We need a hollow shaft that takes a belt pulley's turning to the input of a strain wave reducer in a robot's forearm. It runs at up to 3,200 rpm with 1.3 N m at peak.

Zero is the end face of the reducer's input, and distances run toward the motors. That input is 41.96 mm in diameter, has a 29 mm bore and offers six M3 threads, 5 mm deep, on a 35.5 mm circle. A 50 × 80 × 16 mm bearing carries the shaft from 95.5 to 111.5 mm. The pulley, bore 50.03 mm (50 F7), sits from 113 to 125 mm, held by retaining compound and a set screw.

Another shaft, 27 mm thick, runs through the middle at its own speed. Its bearing, 42 mm outside, lies inside ours from 101.5 to 110.5 mm and must be free to slide lengthwise. 40 a year.

The torque is tiny, so the neighbours set the diameters. Outside, one plain diameter of 50.01 mm runs the whole length, which suits bearing and pulley and is ground in one pass.

At the reducer a 42 mm recess, 3 mm deep, centres the shaft on the input. Behind it stands a 6 mm floor with a 29 mm bore, 1 mm clear of the inner shaft all round. Six 3.4 mm holes in it take M3 × 10 screws, which get 4 mm of thread.

From there the bore is 42.02 mm up to the open end. This lets the inner bearing slide, and it also clears the screw heads, whose outer edges lie on a 41 mm circle. The wall is 4 mm.

C45 is turned and bored, which is quick for a round part 128 mm long. The bolt circle is drilled on the mill, and the seats are ground.

The part in FreeCAD (millimetres):

```python
"""Roll shaft."""

import math
import FreeCAD as App
import Part
from FreeCAD import Vector


def polar(radius, angle, centre=(0, 0)):
    return (centre[0] + radius * math.cos(math.radians(angle)), centre[1] + radius * math.sin(math.radians(angle)))


def circle_of(diameter, count, start=0, centre=(0, 0)):
    return [polar(diameter / 2, start + 360 * k / count, centre) for k in range(count)]


LEAD_IN = 0.5  # chamfer on shaft ends, spigots and seats
TIGHT = 0.01  # a bearing ring on its shaft or in its seat (k5, N7)
BOND = 0.02  # a hub or a bearing's outer ring that slides into place, with or without retaining compound (F7, G7)
CLEARANCE = {3: 3.4, 4: 4.5, 5: 5.5, 6: 6.6, 8: 9, 10: 11, 16: 17.5}
WRIST_BELT_W = 9
PULLEY_Y = {4: -142.5, 5: -129.5, 6: -116.5}
PULLEY_HALF = WRIST_BELT_W / 2 + 1.5
NECK_FRONT = -295
ROLL_IN = (42, 33.5)
ROLL_IN_HOLES = circle_of(35.5, 6)

ROLL_END = NECK_FRONT + ROLL_IN[1]
ROLL_FLOOR = ROLL_END + 6


def make_roll_shaft():
    """It is screwed to the reducer's input, whose end face lies at z = -261.5; z runs toward the motors. The inner shaft's bearing floats in its bore."""
    front, back = ROLL_END - 3, PULLEY_Y[4] + PULLEY_HALF
    outside = (50 + TIGHT) / 2
    recess = ROLL_IN[0] / 2
    bore = 29 / 2
    seat = (42 + BOND) / 2

    # half the section as (radius, z), with its square outer corners chamfered
    section = [
        (recess + LEAD_IN, front),
        (outside - LEAD_IN, front),
        (outside, front + LEAD_IN),
        (outside, back - LEAD_IN),
        (outside - LEAD_IN, back),
        (seat + LEAD_IN, back),
        (seat, back - LEAD_IN),
        (seat, ROLL_FLOOR),
        (bore + LEAD_IN, ROLL_FLOOR),
        (bore, ROLL_FLOOR - LEAD_IN),
        (bore, ROLL_END + LEAD_IN),
        (bore + LEAD_IN, ROLL_END),
        (recess, ROLL_END),
        (recess, front + LEAD_IN),
    ]
    points = [Vector(r, 0, z) for r, z in section]
    face = Part.Face(Part.makePolygon(points + points[:1]))
    shaft = face.revolve(Vector(0, 0, 0), Vector(0, 0, 1), 360)

    holes = [
        Part.makeCylinder(CLEARANCE[3] / 2, ROLL_FLOOR - ROLL_END + 2, Vector(x, y, ROLL_END - 1))
        for x, y in ROLL_IN_HOLES
    ]
    return shaft.cut(holes)


result = make_roll_shaft()
Part.show(result)
```
